We need the body of a cable clamp that pulls a conductor against a copper bar; 120,000 a year.

Datum: the bar's underside, at the clamp's centre. The bar is 15 mm wide and 3 mm thick and passes right through. A peg 4 mm across projects 1.5 mm below it at the datum and should stop the clamp sliding off. The conductor lies on the bar and may be 14 mm across. Above it comes a pressure plate 15 mm wide, 17 mm long and 2 mm thick, pushed by an M12 x 1.25 screw on the centre line.

The screw is tightened to 22.6 Nm, which gives 9.4 to 17 kN depending on grease. Clamps of neighbouring phases stand at 30 mm pitch and need 10 mm clear between them. The current does not have to pass through this piece.

The pitch allows 20 mm of width at most. The body is 19.8 mm wide with a 15.7 mm window, which leaves walls of 2.05 mm. Over 19 mm of length they carry 17 kN at 17,000 / (2 × 2.05 × 19) = 220 MPa. That calls for tempered C45 in a closed ring, with no seam to open.

It is sawn from drawn flat bar. The window is drilled and broached, the roof tapped, and the width ground after tempering. Zinc protects it.

The window is 19.5 mm high: 3 mm of bar, 14.5 mm for the conductor and 2 mm of plate. The roof is 12 mm thick, one screw diameter of thread. The floor is 5.5 mm, with a blind hole 4.2 mm wide and 1.8 mm deep that drops over the bar's peg.

CAD program (FreeCAD, mm):

```python
"""Cage. A box lug of tempered steel with a broached window; the hole in its floor takes the fixed bar's peg.

z = 0 is the cage's underside, so the bar's underside lies at z = 5.5.
Only BAR_Z, BAR_TOP, CAGE_Z and SCREW_Z count from another plane, 6 above the bar's underside.
"""

import FreeCAD as App
import Part
from FreeCAD import Vector

BAR_T = 3
BAR_Z = -6
BAR_TOP = BAR_Z + BAR_T
BAR_PEG_D = 4
BAR_PEG_H = 1.5
SCREW_D = 12
CAGE_W, CAGE_L, CAGE_FLOOR, CAGE_ROOF, CAGE_R, CAGE_EDGE_R = 19.8, 19, 5.5, 12, 0.5, 1  # 10.2 between phases
OPENING_W, OPENING_H = 15.7, 14.5
PLATE_T = 2
CAGE_Z, SCREW_Z = BAR_Z - CAGE_FLOOR, BAR_TOP + OPENING_H + PLATE_T
CAGE_H = SCREW_Z + CAGE_ROOF - CAGE_Z


def along_y(z0, z1, width, radius):
    """A block as long as the cage between two heights, its edges along y rounded."""
    block = Part.makeBox(width, CAGE_L, z1 - z0, Vector(-width / 2, -CAGE_L / 2, z0))
    return block.makeFillet(radius, [e for e in block.Edges if e.BoundBox.YLength > CAGE_L / 2])


cage = along_y(0, CAGE_H, CAGE_W, CAGE_EDGE_R)
cage = cage.cut(along_y(CAGE_FLOOR, CAGE_H - CAGE_ROOF, OPENING_W, CAGE_R))
cage = cage.cut(Part.makeCylinder(SCREW_D / 2, CAGE_ROOF, Vector(0, 0, CAGE_H - CAGE_ROOF)))
peg_depth = BAR_PEG_H + 0.3
cage = cage.cut(Part.makeCylinder(BAR_PEG_D / 2 + 0.1, peg_depth, Vector(0, 0, CAGE_FLOOR - peg_depth)))

result = cage.removeSplitter()
Part.show(result)
```
